A servo's lead leaves its case through a notch in the end wall, and the gap has to hold out hose water (IP66) and grease. The lead is flat: three round cores of 1.5 mm, side by side at 1.5 mm pitch. Measured from the lead's centre, the notch is 3 mm to each side and 1.85 mm down, with small rounded corners. It is open at the top, where a soft gasket closes it 1.85 mm up, over the outer half of the wall's thickness. The wall is 1.8 mm thick. Inside, a circuit board lies 3.5 mm above the lead's centre; outside, you may stand out up to 7 mm. Users tug and bend the lead, and it must not fray at the wall. The part goes into the notch before the case is closed. Build rate is 100,000 a year.

NBR stands the grease and is soft enough to seal on both the wall and the cores. The neck is 6.4 x 4.1 mm in a notch of 6 x 3.7, so it is pinched by 0.2 mm at both sides and below, and presses up into the gasket by as much. At its two upper corners the notch meets the gasket squarely. A neck with the flanges' corner radius of 0.6 mm would have a pinch of only 0.03 mm there, less than the tolerance of moulded rubber, and might let hose water in. So the neck's corner radius is 0.2 mm, which gives a pinch of 0.2 mm there too. At the lower corners, which the notch rounds by 0.6 mm, the pinch grows to 0.45 mm, about a quarter of the rubber there, and NBR takes that. With all four corners alike, the grommet fits either way up.

Flanges of 7.6 x 4.8 mm, 1 mm thick, lie on both sides of the wall, 1.85 mm apart; they hold the grommet against a pull either way. A tapered nozzle 4.2 mm long carries on outside, so the lead bends over rubber and not at the edge of the wall. In all it stands out 5.2 mm.

The way through is three joined holes of 1.35 mm, 10% tight on the cores, and about 8 mm long. A side core in the mould forms it.

CAD program (build123d, mm):

```python
"""Grommet. x = 0 is the case's end face."""

from build123d import *

CASE_L = 40
LOWER_SEAM = 7
SEAM_GAP = 0.5
BASE_RIM = LOWER_SEAM - SEAM_GAP / 2
SPIGOT_L = 38.2
LIP_T = 0.9
LEAD_Z, CORE_D = 4.9, 1.5
NECK_W, NECK_H, NECK_SQUEEZE = 6, 2 * (BASE_RIM - LEAD_Z), 0.2  # a side: 15% of the neck's wall above and below the cores, 20% beside them
NECK_R = 0.2  # no more than the squeeze, so that the neck also fills the square corners under the gasket
LEAD_GRIP, LEAD_WEB = 0.15, 0.5  # the way is 10% tight on the cores
FLANGE_W, FLANGE_H, FLANGE_T = 7.6, 4.8, 1
NOZZLE_W, NOZZLE_H, NOZZLE_L, NOZZLE_TAPER, GROMMET_R = 6.6, 4, 4.2, 4, 0.6


def lead_way():
    """The section of the three-core flat lead, across x."""
    with BuildSketch(Plane.YZ, mode=Mode.PRIVATE) as way:
        with GridLocations(CORE_D, 0, 3, 1):
            Circle((CORE_D - LEAD_GRIP) / 2)
        Rectangle(2 * CORE_D, LEAD_WEB)
    return way.sketch


wall = CASE_L / 2 - SPIGOT_L / 2 + LIP_T + 0.05
with BuildPart() as grommet:
    with BuildSketch(Plane.YZ):
        RectangleRounded(NECK_W + 2 * NECK_SQUEEZE, NECK_H + 2 * NECK_SQUEEZE, NECK_R)
    extrude(amount=wall)
    with BuildSketch(Plane.YZ.offset(-FLANGE_T), Plane.YZ.offset(wall)):
        RectangleRounded(FLANGE_W, FLANGE_H, GROMMET_R)
    extrude(amount=FLANGE_T)
    with BuildSketch(Plane.YZ.offset(-FLANGE_T)):
        RectangleRounded(NOZZLE_W, NOZZLE_H, 1.5 * GROMMET_R)
    extrude(amount=-NOZZLE_L, taper=NOZZLE_TAPER)
    extrude(lead_way(), amount=2 * NOZZLE_L, both=True, mode=Mode.SUBTRACT)

result = grommet.part
```
